- A crawler's front idler is held by two sliding blocks. This piece joins them and passes on the push of one central rod.
- Datum: the rod's axis, and the plane of the blocks' rear ends.
- Blocks: centred 102.25 mm to each side, 46.5 mm wide and 63.5 mm high. Each has two M12 threads, 16 mm above and below the axis, 25 mm deep.
- Rod: 49.9 mm across, pushing from behind, with an M16 thread 30 mm deep in its end. Its length can follow this piece.
- The idler's rim turns 17 mm ahead of the plane.
- Guide rails above and below are 66.5 mm apart. Side plates stand 127.5 mm from the axis.
- Thrust: 60 kN when a stone jams the track.
- 120 a year.

This is a short beam in bending: 60 kN in the middle, half of it out at each block. Plain S355 bar, 63.5 x 50.8 mm, matches the blocks' height and needs only sawing and drilling. It passes between the rails with 1.5 mm above and below. At 240 mm long it stops 7.5 mm short of each side plate.

The moment is 30 kN x 91.7 mm = 2.75 kN m, allowing for the rod's width. At the centre, less the screw's hole and recess, the modulus is about 17,400 mm³. That gives 158 MPa, under half of yield.

An M16 cap screw holds the rod. Its 16 mm head would stand 1 mm from the idler's rim, so it sits in a recess 13 mm deep, which leaves 14 mm. Four 13.5 mm holes take the M12 screws into the blocks. These only hold the pieces together, since the thrust passes face to face.

CAD program (FreeCAD, mm):

```python
"""Yoke bar. z runs forward along the rod's axis from the bar's rear face, where the rod bears; the plane of the blocks' rear ends is at z = YOKE_T. x is across, y vertical."""

import FreeCAD as App
import Part
from FreeCAD import Vector

SHEET = 9.53
CLEAR = {12: 13.5, 16: 17.5}  # clearance holes
BEAM_HALF = 137
BEAM_IN = BEAM_HALF - SHEET
SIDE_PLAY = 2
BLOCK_X = 79
ARM_W = round(BEAM_IN - SIDE_PLAY - BLOCK_X, 1)
ARM_H = 63.5
ARM_BOLTS = 32
YOKE_HALF = 120
YOKE_T = 50.8
YOKE_RECESS_D = 26
YOKE_SUNK = 13
YOKE_HOLES = [(side * (BLOCK_X + ARM_W / 2), way * ARM_BOLTS / 2) for side in (1, -1) for way in (1, -1)]

bar = Part.makeBox(2 * YOKE_HALF, ARM_H, YOKE_T, Vector(-YOKE_HALF, -ARM_H / 2, 0))
bar = bar.cut(Part.makeCylinder(CLEAR[16] / 2, YOKE_T + 2, Vector(0, 0, -1)))
bar = bar.cut(Part.makeCylinder(YOKE_RECESS_D / 2, YOKE_SUNK + 1, Vector(0, 0, YOKE_T - YOKE_SUNK)))
for x, y in YOKE_HOLES:
    bar = bar.cut(Part.makeCylinder(CLEAR[12] / 2, YOKE_T + 2, Vector(x, y, -1)))

result = bar
Part.show(result)
```
